Gas ballast lets room air into the second stage of an oil-sealed vacuum pump, so that water vapour does not condense. This part leads the air through the oil casing and takes the needle that shuts it off. Distances are from the pump block's front face.
- Block: reamed 10 mm hole, 10.5 mm deep, leading to a check valve.
- Casing: front face at 64 mm, hole 12.3 mm. An O-ring 12 × 2 mm lies in a counterbore there, 2.6 mm deep, and is fitted from the front.
- Needle: M5 thread from the front end, at 74 mm. Its cone closes on a 2 mm edge at 63 mm; when shut, its thread ends at 66.8 mm.
- A spring pulls the needle forward with 1.5 N/mm × 9 mm = 14 N.
- Air flow: about 0.13 litre a second into vacuum.
- Damp air inside, oil at 70 °C outside.
- Yearly need: 4,000.

Apart from one cross hole, everything here is round and on one axis, so the part is turned from bar. Stainless 303 cuts freely and does not rust in damp air.

The rear spigot is 10.04 mm, a press fit in the 10 mm hole that holds against the spring's 14 N. The 12 mm body stops on the block's face, which fixes the needle's seat at the right distance. The front 9 mm is reduced to 10 mm, and a 45° cone leads the O-ring on to the body.

A 2 mm hole through the whole length could hardly be drilled. A 7 mm bore therefore comes 68 mm in from the rear, and the seat hole is only about 4 mm long.

A cross hole of 1 mm meters the air: 0.785 mm² × 0.2 l/s per mm² × 0.85 = 0.13 l/s. It lies 7.6 mm from the front end, outside the O-ring, so it draws room air, and between the needle's thread and the seat, so the needle can shut it off.

The part in CadQuery (millimetres):

```python
"""Ballast tube. z points forward from its front end, which stands 74 mm in front of the pump block's face."""

import cadquery as cq

COARSE = {4: 0.7, 5: 0.8, 6: 1, 8: 1.25}
INNER_T, FIRST_L, MIDDLE_T, SECOND_L, END_T = 17, 50, 26, 17, 18
FIRST_Z = INNER_T
MIDDLE_Z = FIRST_Z + FIRST_L
SECOND_Z = MIDDLE_Z + MIDDLE_T
END_Z = SECOND_Z + SECOND_L
BLOCK_L = END_Z + END_T
CASING_L = 192
PLATE_T = 10
TUBE_D, TUBE_NECK, TUBE_NECK_L, TUBE_SPIGOT, TUBE_SPIGOT_L = 12, 10, 9, 10.04, 10
TUBE_END = CASING_L + PLATE_T
TUBE_L = TUBE_END - BLOCK_L + TUBE_SPIGOT_L
NEEDLE_M, NEEDLE_THREAD_L, NEEDLE_SEAT, SEAT_D, TUBE_BORE, TUBE_BORE_L = 5, 8.5, 11, 2, 7, 68

TUBE_PROFILE = [(TUBE_NECK / 2, 0), (TUBE_NECK / 2, -TUBE_NECK_L), (TUBE_D / 2, -TUBE_NECK_L - 1), (TUBE_D / 2, TUBE_SPIGOT_L - TUBE_L),
                (TUBE_SPIGOT / 2, TUBE_SPIGOT_L - TUBE_L), (TUBE_SPIGOT / 2, 1 - TUBE_L), (TUBE_SPIGOT / 2 - 0.3, -TUBE_L)]

core = (NEEDLE_M - COARSE[NEEDLE_M]) / 2
tube = (
    cq.Workplane("XZ")
    .polyline([*TUBE_PROFILE, (TUBE_BORE / 2, -TUBE_L), (TUBE_BORE / 2, TUBE_BORE_L - TUBE_L), (SEAT_D / 2, TUBE_BORE_L + 0.9 - TUBE_L),
               (SEAT_D / 2, -NEEDLE_SEAT), (core, -NEEDLE_SEAT), (core, -NEEDLE_THREAD_L), (NEEDLE_M / 2, -NEEDLE_THREAD_L), (NEEDLE_M / 2, 0)])
    .close()
    .revolve(360, (0, 0, 0), (0, 1, 0))
)

# meters 0.13 litre of air a second
air_hole = cq.Workplane("XZ", origin=(0, TUBE_NECK / 2, -7.6)).circle(1 / 2).extrude(3.5)

result = tube.cut(air_hole)
```
